In a robot vacuum this frame houses the main roller, floats with it over carpet and leads dirt to the bin; 100,000 a year, in grit and hair. From the robot's centre on the floor (x left, y rearward, z up), the roller is 39 mm across, on y 16, z 19, from x −80 to 68. Its right end turns in a bearing cap that fills the chamber from x −89 to −81.5, and webs on the guard, x −96.7 to −89.1, hold the cap off the end wall. The frame swings 6.4° on 5.2 mm chassis seats at y −29, z 20, x −77.9 to −73.6 and 56.6 to 60.9, rests on a bar at y −16, z 17, and is stopped by posts at (−72, −41) and (55, −41), z 15.7; its gearbox bolts to a face at x 70.5 with a 21.2 mm boss on the roller's axis and screws at (y, z) = (−10, 15.2) and (28, 44), the bin's inlet, x −45 to 35, z 23.3 to 41.5, lies on a 79.4 mm arc about the pivot, where a soft lip glued round the spout seals against it, and a guard hooks on from below at x −60 and 45, z 20, 23.3 mm before and behind the roller.

The roller throws grit at the chamber and the gearbox hangs on one end, so I choose PC-ABS for toughness and mould the frame in one piece.

The chamber has a 21 mm radius, which leaves 1.5 mm round the bristles, and 1.8 mm walls. Its end wall has a 21.3 mm bore that centres the gearbox, with two bosses for the screws.

Two arms, about 2.5 mm thick, run forward to 5 mm trunnions. The same arms reach past the pivot to y −41, where their tails meet the posts at full lift, so no separate stop is needed.

The spout opens 80 × 9.5 mm to the bin. Its end is an arc of 77.4 mm about the pivot, so the gap to the bin stays 2 mm at every lift. Ledges at x −60 and 45 give the guard's hooks their catch.

One mould slide draws the spout and another forms the gearbox end.

The part in CadQuery (millimetres):

```python
"""Brush deck."""

import math
import cadquery as cq

R = 160
DEEP_DRAFT = 0.7
BORE_DRAFT = 0.55
PILOT = 2.4
BOSS = 6
COVE = 1.2
SMALL_COVE = 0.8
SHUT_OFF = 3.2                            # degrees at which the halves of a mould shut on each other
ROLLER = (16, 19)
CHAMBER_R, DECK_WALL, DECK_X = 21, 1.8, (-98.6, 70.5)
Z_SKIRT = 6
Z_LEDGE = 12
DECK_PIVOT = (-29, 20)
DECK_ARMS = (-72, 55)
DECK_ARM = 2.4
Z_ARM = 17
DECK_TAIL = -41
DECK_OPENING = (-100, 88.5, -15, 47.3)
THROAT, SPOUT_WALL = (-45, 35, 23.5, 33), 3
R_INLET = 79.4
GUARD_LATCHES = (-60, 45)
Z_LEDGE_TOP = 20
ROLLER_EARS = [(-10, 15.2), (28, 44)]     # the gearbox is screwed to the deck
DRIVE_BOSS = 21.2
BIN_Y = 50
R_SPOUT = R_INLET - 2


def block(x0, x1, y0, y1, z0, z1, draft=DEEP_DRAFT):
    """A block that has this size at z0 and narrows by the draft toward z1."""
    plane = cq.Plane(((x0 + x1) / 2, (y0 + y1) / 2, z0), (1, 0, 0), (0, 0, z1 - z0))
    return cq.Workplane(plane).rect(x1 - x0, y1 - y0).extrude(abs(z1 - z0), taper=draft)


def lean(rise):
    """How far a shut-off leans over this height."""
    return rise * math.tan(math.radians(SHUT_OFF))


def chamber(grow, z0, x0, x1):
    """The room round the roller, grown by a wall."""
    r = CHAMBER_R + grow
    y, z = ROLLER
    a = math.radians(DEEP_DRAFT)
    foot = r / math.cos(a) + (z - z0) * math.tan(a)
    return (
        cq.Workplane("YZ", origin=(x0, 0, 0))
        .moveTo(y - foot, z0)
        .lineTo(y + foot, z0)
        .lineTo(y + r * math.cos(a), z + r * math.sin(a))
        .threePointArc((y, z + r), (y - r * math.cos(a), z + r * math.sin(a)))
        .close()
        .extrude(x1 - x0)
    )


def deck_arm_outline():
    y, z = DECK_PIVOT
    wall = ROLLER[0] - CHAMBER_R - 1
    return [(DECK_TAIL, Z_ARM), (DECK_OPENING[2] + 1, Z_ARM), (wall - 2, Z_LEDGE), (wall, Z_LEDGE), (wall + 3, 30), (y + 6, z + 2.5), (y - 1, z + 2.5), (DECK_TAIL, Z_ARM + 3)]


def spout_foot():
    """The pad under the spout, as (x, z): its sides lean, as the steel under the spout does."""
    under = THROAT[2] - SPOUT_WALL
    side = [(0.2, under), (0.2 + lean(under - Z_LEDGE), Z_LEDGE), (0.1 + lean(under - Z_LEDGE), Z_SKIRT)]
    return [(THROAT[0] - SPOUT_WALL - out, z) for out, z in side] + [(THROAT[1] + SPOUT_WALL + out, z) for out, z in side[::-1]]


x0, x1 = DECK_X
y, (t0, t1, sill, roof) = ROLLER[0], THROAT
reach = CHAMBER_R + DECK_WALL

deck = chamber(DECK_WALL, Z_LEDGE, x0 - 1, x1).intersect(block(x0, x1 + 5, -30, 60, Z_LEDGE, 50))
skirt = block(x0, x1 + 5, y - reach - 0.08, y + reach + 0.08, Z_LEDGE, Z_SKIRT)
deck = deck.union(skirt.intersect(block(x0 - 5, x1, -30, 60, 0, 50, 0)))

# ledges for the guard's latches
for x in GUARD_LATCHES:
    deck = deck.union(block(x - 6, x + 6, y - reach - 1.35, y + reach + 1.35, Z_LEDGE, Z_LEDGE_TOP))

# bosses for the gearbox's screws
for (ear, z), foot in zip(ROLLER_EARS, (Z_LEDGE, ROLLER[1] + 15)):
    boss = (
        cq.Workplane("YZ", origin=(x1 - 11, 0, 0))
        .moveTo(ear - BOSS / 2, foot)
        .lineTo(ear - BOSS / 2, z)
        .threePointArc((ear, z + BOSS / 2), (ear + BOSS / 2, z))
        .lineTo(ear + BOSS / 2, foot)
        .close()
        .extrude(11)
    )
    if ear < y:
        boss = boss.union(block(x1 - 11, x1, ear, ear + 4.6, foot, z + 1, 0))
    side = ear + (5 if ear < y else BOSS / 2)
    deck = deck.union(boss.intersect(block(x1 - 9.5, x1 + 5, ear - BOSS / 2, side, foot, 50)))

# spout to the bin
left, right, under, top = t0 - SPOUT_WALL, t1 + SPOUT_WALL, sill - SPOUT_WALL, roof + SPOUT_WALL
swing = cq.Workplane("YZ", origin=(-R, 0, 0)).moveTo(*DECK_PIVOT).circle(R_SPOUT).extrude(2 * R)
spout = block(left - 0.2, right + 0.2, y + 4, BIN_Y + 2, under, top).intersect(swing)
deck = (
    deck.union(spout)
    .edges(cq.selectors.NearestToPointSelector(((t0 + t1) / 2, y + 15, top)))
    .fillet(COVE)
)
under_spout = cq.Workplane("XZ", origin=(0, BIN_Y, 0)).polyline(spout_foot()).close().extrude(BIN_Y - y)
deck = (
    deck.union(block(left - 2, right + 2, y + 14, y + reach + 0.35, under, Z_SKIRT).intersect(under_spout))
    .edges(cq.selectors.NearestToPointSelector(((t0 + t1) / 2, y + reach + 0.35, under)))
    .fillet(SMALL_COVE)
)

# pivot arms with trunnions
for arm, out in zip(DECK_ARMS, (-1, 1)):
    width = DECK_ARM + 0.2
    plate = (
        cq.Workplane("YZ", origin=(arm - 2, 0, 0))
        .polyline(deck_arm_outline())
        .close()
        .extrude(4)
        .intersect(block(arm - width / 2, arm + width / 2, -60, 60, Z_LEDGE, 40))
    )
    deck = (
        deck.union(plate)
        .edges(cq.selectors.BoxSelector((arm - 2, -7.5, Z_LEDGE + 1), (arm + 2, -5, 28)))
        .fillet(SMALL_COVE)
    )
    trunnion = cq.Workplane("YZ", origin=(arm, 0, 0)).moveTo(*DECK_PIVOT).circle(2.5).extrude(out * 5.7)
    deck = deck.union(trunnion)

room = (
    chamber(0, 0, x0, x1)
    .intersect(block(x0 + DECK_WALL, x1 - DECK_WALL, -30, 60, Z_SKIRT - 1, 50))
    .faces("<X or >X")
    .edges("not <Z")
    .fillet(SMALL_COVE)
)
spout_bore = (
    cq.Workplane("XZ", origin=((t0 + t1) / 2, BIN_Y, (sill + roof) / 2))
    .placeSketch(cq.Sketch().rect(t1 - t0, roof - sill).vertices().fillet(COVE))
    .extrude(BIN_Y - y - 2, taper=DEEP_DRAFT)
)
drive_hole = cq.Workplane("YZ", origin=(x1 - 4, 0, 0)).moveTo(*ROLLER).circle((DRIVE_BOSS + 0.1) / 2).extrude(4)
ear_pilots = (
    cq.Workplane("ZY", origin=(x1, 0, 0))
    .pushPoints([(z, ear) for ear, z in ROLLER_EARS])
    .circle(PILOT / 2)
    .extrude(8.2, taper=BORE_DRAFT)
)
deck = deck.cut(room).cut(spout_bore).cut(drive_hole).cut(ear_pilots)

result = deck
```
